- Holds the winding of a 24 V brake magnet and insulates it from the iron around it.
- Datum: the mouth of the iron groove, depth 0.
- Groove: 36 inside, 52 outside, 15 deep. Resin, 1 thick and sunk 0.2 below the mouth, must close it over the bobbin.
- A slot, 6 wide and as deep as the groove, runs outward from it to radius 34.
- Winding: 1030 turns of 0.236 mm wire, with a wrap of tape 0.3 thick on top.
- The wire's start and end are each joined to a 1 mm lead in the slot, near the groove's floor. The joints must not touch.
- The bobbin may not turn in the groove.
- Up to 120 °C; 10,000 a year.

Space for copper decides this part, so its walls are only about 1 mm. PA6-GF30 fills such walls and bears 120 °C. Two jaws in the mould form the winding's room.

That room is 6.25 mm deep under the tape and about 11.6 mm wide, or 73 mm². The wire's copper is 1030 x 0.0437 = 45 mm², a fill of 62%, so it has to be wound in neat layers. The height of 13.8 mm leaves just 1.2 mm: 1 for the resin and the 0.2 by which it is sunk.

An ear on the rear cheek, 5.4 mm wide, reaches into the iron's slot. It carries the two joints and stops the bobbin from turning. A 1.2 mm slit runs along it: the wire's start comes out there from the bottom of the winding, and the slit keeps the joints apart.

Opposite the ear the rims have a small flat, so the gate's stub cannot touch the iron.

CAD program (FreeCAD, mm):

```python
"""Brake bobbin. z = 0 is the front cheek's outer face, 1.2 below the groove's mouth; z runs toward the groove's floor."""

import math
import FreeCAD as App
import Part
from FreeCAD import Vector

BRAKE_D = 68
COIL_ID = 36
COIL_OD = 52
COIL_DEEP = 15
BOBBIN_WALL = 1
BOBBIN_PLAY = 0.2
POTTING_T = 1.2
GATE_FLAT = 0.3
BOBBIN_H = COIL_DEEP - POTTING_T
LEAD_SLOT_W = 6
EAR_PLAY = 0.3
START_SLIT = 1.2


def tan(degrees):
    return math.tan(math.radians(degrees))


def shape(points):
    """A closed half section (r, z) on the XZ plane, to revolve. A third number rounds that corner."""
    corners = [Vector(p[0], 0, p[1]) for p in points]
    edges = []
    first = last = None
    for i, p in enumerate(points):
        start = end = corner = corners[i]
        if len(p) == 3:
            radius = p[2]
            back = (corners[i - 1] - corner).normalize()
            ahead = (corners[(i + 1) % len(corners)] - corner).normalize()
            half = back.getAngle(ahead) / 2
            start = corner + back * (radius / math.tan(half))
            end = corner + ahead * (radius / math.tan(half))
            middle = corner + (back + ahead).normalize() * (radius / math.sin(half) - radius)
        if last is None:
            first = start
        else:
            edges.append(Part.LineSegment(last, start).toShape())
        if len(p) == 3:
            edges.append(Part.Arc(start, middle, end).toShape())
        last = end
    edges.append(Part.LineSegment(last, first).toShape())
    return Part.Face(Part.Wire(edges))


def bobbin_room():
    """Half section of the winding's room between the bobbin's cheeks."""
    root, rim = COIL_ID / 2 + 0.1 + BOBBIN_WALL + 0.15, COIL_OD / 2 - BOBBIN_PLAY
    return [(rim, BOBBIN_H - BOBBIN_WALL), (root, BOBBIN_H - BOBBIN_WALL - 0.2, 0.4), (root, BOBBIN_WALL + 0.2, 0.4), (rim, BOBBIN_WALL)]


def start_slit():
    """The winding's start comes out through the rear cheek in this slit, which also parts the two joints on the ear."""
    corner = Vector(-START_SLIT / 2, bobbin_room()[1][0] + 0.5, BOBBIN_H - BOBBIN_WALL - 0.3)
    return Part.makeBox(START_SLIT, BRAKE_D / 4, BOBBIN_WALL + 0.3, corner)


bore, rim = COIL_ID / 2 + 0.1, COIL_OD / 2 - BOBBIN_PLAY
section = shape([(bore, 0), (bore + BOBBIN_H * tan(0.8), BOBBIN_H), (rim, BOBBIN_H), *bobbin_room(), (rim, 0)])
bobbin = section.revolve(Vector(0, 0, 0), Vector(0, 0, 1), 360)

# the ear carries the joints to the leads, and clocks the bobbin in the body's slot
ear_w = LEAD_SLOT_W - 2 * EAR_PLAY
ear = Part.makeBox(ear_w, BRAKE_D / 2 - rim, BOBBIN_WALL, Vector(-ear_w / 2, rim - 1, BOBBIN_H - BOBBIN_WALL))
bobbin = bobbin.fuse(ear).removeSplitter()
bobbin = bobbin.cut(start_slit())

# the gate's stub stays clear of the brake body
bobbin = bobbin.cut(Part.makeBox(COIL_ID, 2, BOBBIN_H, Vector(-COIL_ID / 2, GATE_FLAT - rim - 2, 0)))

result = bobbin.removeSplitter()
Part.show(result)
```
